- Closes the rear of a servo motor's frame and carries the rear bearing, holding brake and encoder on one axis. 20,000 a year.
- Datum: the frame's rear face, z = 0, rearward positive.
- Frame: 60 mm square with a 9 mm flute along each corner; bore 55 mm. Four M3 tie screws at radius 30.5 mm, at 60, 150, 240 and 330°; their 3 mm heads stay below the cover's joint at z = 6.
- Brake: back face at z = -0.8, pilot 50.97 mm; four M2.5 screws at radius 22 mm, at 45° and every 90°. Holds 1.82 N m.
- Bearing 6001, 28 mm outside, from z = -0.5 to 7.5, sliding. It carries 94 N across. Its 90 N preload ends on a DIN 472 circlip with its front at z = 8.9.
- Encoder: seat at z = 12.2, centred on 28 mm; two M2.5 screws at radius 20.5 mm, at 0 and 180°.
- Cover: four M2.5 screws at radius 30.5 mm, at 30° and every 90°.

Three neighbours must share one axis, so their seats should come from one clamping. I die-cast the body in A380 and turn the 54.97 mm spigot, the 51 mm brake recess and the 28.01 mm bearing bore together. The bore runs on to z = 12.2, so it also centres the encoder.

The rim is 6 mm thick for the cover's threads. Inside it a pocket goes down to z = 2, which leaves 2.8 mm of metal under the brake screws' heads. From there a 34 mm hub rises to the encoder's seat, with 2° of draft. Around the circlip's groove its wall is still 2 mm, enough for 90 N.

Two bosses on the hub take the encoder's screws. Notches at the tie screws seat their heads at z = 2, so they end 1 mm below the cover's joint. The groove's rear wall lies at z = 10.1, where the 1.2 mm circlip rests on it.

The part in build123d (millimetres):

```python
"""Rear bracket. The part's z = 0 is the frame's rear face.

A size that ends in _Z is measured rearward from the motor's mounting face, which lies 88.5 in front of that.
"""

import math
from build123d import *

SIDE = 60
FLAT_HALF = 19  # half the width of a side between its flutes
FLUTE_R = 9
EDGE_R = 1
DRAFT = 1
CORE_DRAFT = 3.5
LEAD_IN = 0.3
SLIP = 0.03  # comes off a spigot
BEARING_FIT = 0.01  # k5 on the shaft, H7 in the housing
SPIGOT_H = 2
REAR_BEARING = (12, 28, 8)  # 6001
REAR_BEARING_Z = 88
WAVE_WASHER_Z = REAR_BEARING_Z + REAR_BEARING[2]
WAVE_WASHER = (21, 27, 0.4, 0.9)  # bore, outside, sheet, working height; its 90 N outweigh the shaft's 74 N of thrust
SHIM = (20, 28, 0.5)  # DIN 988, picked to set the working height
CIRCLIP = (1.2, 2.9, 4.8, 2, 5.4)  # DIN 472 28: thickness, width, lugs, plier holes, gap
CIRCLIP_GROOVE = (29.4, 1.3, 2.1)  # diameter, width, bore behind it
CIRCLIP_Z = WAVE_WASHER_Z + WAVE_WASHER[3] + SHIM[2]  # takes the preload, and stops a pushed shaft after 0.5, short of receiver and armature
BRACKET_Z = 88.5
BRACKET_T = 6
REAR_BORE = 55
SCREW_CIRCLE_R = 30.5
TIE_ANGLES = (60, 150, 240, 330)
TIE_SCREW = (3, 85)
TIE_SEAT = 2  # metal under a tie screw's head
TIE_NOTCH_R = 3.1
BRACKET_WEB = 2  # the web's rear face
BRACKET_POCKET_R = 25
BRACKET_HUB_D = 34
BASE_Z = CIRCLIP_Z + CIRCLIP[0] + CIRCLIP_GROOVE[2]  # the encoder base's seat
BASE_SCREW_R = 20.5
BASE_SCREW_ANGLES = (0, 180)
BASE_SCREW = (2.5, 6)
BASE_BOSS_D = 6.5
BRAKE_SEAT = 0.8  # in front of the bracket's face, in a recess of its spigot
BRAKE_PILOT = (51, 1.4)  # diameter, length
BRAKE_MOUNT_R = 22
BRAKE_MOUNT_ANGLES = (45, 135, 225, 315)
BRAKE_MOUNT_SCREW = (2.5, 8)
BASE = (16, 46, 2)  # bore, outside, thickness
COVER_SCREW_ANGLES = (30, 120, 210, 300)
COVER_SCREW = (2.5, 12)
PITCH = {2: 0.4, 2.5: 0.45, 3: 0.5}
CLEARANCE_HOLE = {2: 2.2, 2.5: 2.7, 3: 3.4}
UNDER_FACE = (Align.CENTER, Align.CENTER, Align.MAX)


def polar(radius, angle):
    return radius * math.cos(math.radians(angle)), radius * math.sin(math.radians(angle))


def circle_of(radius, angles, z=0):
    return [(*polar(radius, angle), z) for angle in angles]


def quartered(corners):
    """The corners (x, y, radius) of one quarter, repeated round the axis."""
    return [(x * c - y * s, x * s + y * c, r) for c, s in ((1, 0), (0, 1), (-1, 0), (0, -1)) for x, y, r in corners]


def corner_arc(before, corner, after):
    """Start, middle and end of a corner's arc; a sharp corner is its point alone."""
    point = Vector(corner[:2])
    if len(corner) < 3 or not corner[2]:
        return [point]
    back, on = ((Vector(other[:2]) - point).normalized() for other in (before, after))
    half = math.radians(back.get_angle(on)) / 2
    tangent, rise = corner[2] / math.tan(half), corner[2] / math.sin(half) - corner[2]
    return [point + back * tangent, point + (back + on).normalized() * rise, point + on * tangent]


def outline(corners, plane=Plane.XY):
    """A polygon whose corners (x, y) or (x, y, radius) are sharp or rounded."""
    arcs = [corner_arc(corners[k - 1], corner, corners[(k + 1) % len(corners)]) for k, corner in enumerate(corners)]
    edges = []
    for before, arc in zip([arcs[-1], *arcs], arcs):
        edges.append(Edge.make_line(before[-1], arc[0]))
        if len(arc) > 1:
            edges.append(Edge.make_three_point_arc(*arc))
    face = Face(Wire(edges))
    return plane * (face if face.normal_at().Z > 0 else -face)


def section(corners):
    """Half a section (radius, z) to revolve."""
    return outline(corners, Plane.XZ)


def tap_depths(screw, grip, spare=2):
    """Depth of thread and of drilling for a screw (diameter, length) that passes through grip."""
    pitch = PITCH[screw[0]]
    return round(screw[1] - grip + spare * pitch, 1), round(screw[1] - grip + 2 * spare * pitch, 1)


def tapped_hole(screw, grip, spare=2):
    """Solid of a blind tapped hole that goes down from z = 0."""
    thread, drilled = tap_depths(screw, grip, spare)
    major, core = screw[0] / 2, (screw[0] - PITCH[screw[0]]) / 2
    with BuildPart() as hole:
        revolve(section([(0, 0), (major, 0), (major, -thread), (core, -thread), (core, -drilled), (0, -drilled - core / math.tan(math.radians(70)))]), Axis.Z)
    return hole.part


def frame_corners():
    return quartered([(SIDE / 2, FLAT_HALF, EDGE_R), (FLAT_HALF, FLAT_HALF, FLUTE_R), (FLAT_HALF, SIDE / 2, EDGE_R)])


def floor_edges(part, z):
    return [edge for floor in part.faces().filter_by(Plane.XY) if abs(floor.center().Z - z) < 0.01 for edge in floor.edges()]


def bracket_casting():
    """The rear bracket's as-cast faces."""
    hub_end = BASE_Z - BRACKET_Z
    with BuildPart() as casting:
        extrude(outline(frame_corners()), amount=BRACKET_T, taper=DRAFT)
        with BuildSketch(Plane.XY.offset(BRACKET_T)):
            Circle(BRACKET_POCKET_R)
        extrude(amount=BRACKET_WEB - BRACKET_T, taper=CORE_DRAFT, mode=Mode.SUBTRACT)
        with BuildSketch(Plane.XY.offset(BRACKET_WEB)) as hub:
            Circle(BRACKET_HUB_D / 2)
            SlotCenterToCenter(2 * BASE_SCREW_R, BASE_BOSS_D, rotation=BASE_SCREW_ANGLES[0])
            fillet(hub.vertices().filter_by(lambda v: abs(abs(v.Y) - BASE_BOSS_D / 2) < 0.01 and abs(v.X) < BRACKET_HUB_D / 2), 1.5)
        extrude(amount=hub_end - BRACKET_WEB, taper=2)
        fillet(floor_edges(casting, BRACKET_WEB), 0.5)
        x, y = polar(SCREW_CIRCLE_R, TIE_ANGLES[-1] + 180)
        with BuildSketch(Plane.XY.offset(TIE_SEAT)):
            with PolarLocations(0, 4):
                with Locations((x + TIE_NOTCH_R, y - TIE_NOTCH_R)):
                    RectangleRounded(SIDE / 4, SIDE / 4, TIE_NOTCH_R, align=(Align.MAX, Align.MIN))
        extrude(amount=BRACKET_T, taper=-2, mode=Mode.SUBTRACT)
    return casting.part


def bracket_bore():
    """(radius, z) from the spigot's end: the brake's recess and seat, then the bearing's bore."""
    recess, seat, end = BRAKE_PILOT[0] / 2, (REAR_BEARING[1] + BEARING_FIT) / 2, BASE_Z - BRACKET_Z
    return [(recess + LEAD_IN, -SPIGOT_H), (recess, LEAD_IN - SPIGOT_H), (recess, -BRAKE_SEAT), (seat, -BRAKE_SEAT), (seat, end - LEAD_IN), (seat + LEAD_IN, end)]


spigot, end = (REAR_BORE - SLIP) / 2, BASE_Z - BRACKET_Z
with BuildPart() as bracket:
    add(bracket_casting())
    revolve(section([(0, 0), (0, -SPIGOT_H), (spigot - LEAD_IN, -SPIGOT_H), (spigot, LEAD_IN - SPIGOT_H), (spigot, 0)]), Axis.Z)
    revolve(section([(0, -SPIGOT_H), *bracket_bore(), (0, end)]), Axis.Z, mode=Mode.SUBTRACT)
    with Locations((0, 0, end - CIRCLIP_GROOVE[2])):
        Cylinder(CIRCLIP_GROOVE[0] / 2, CIRCLIP_GROOVE[1], align=UNDER_FACE, mode=Mode.SUBTRACT)
    with Locations(*circle_of(SCREW_CIRCLE_R, TIE_ANGLES)):
        Hole(CLEARANCE_HOLE[TIE_SCREW[0]] / 2)
    with Locations(*circle_of(SCREW_CIRCLE_R, COVER_SCREW_ANGLES)):
        Hole(COVER_SCREW[0] / 2)
    with Locations(*circle_of(BRAKE_MOUNT_R, BRAKE_MOUNT_ANGLES)):
        Hole(CLEARANCE_HOLE[BRAKE_MOUNT_SCREW[0]] / 2)
    with Locations(*circle_of(BASE_SCREW_R, BASE_SCREW_ANGLES, end)):
        add(tapped_hole(BASE_SCREW, BASE[2]), mode=Mode.SUBTRACT)

result = bracket.part
```
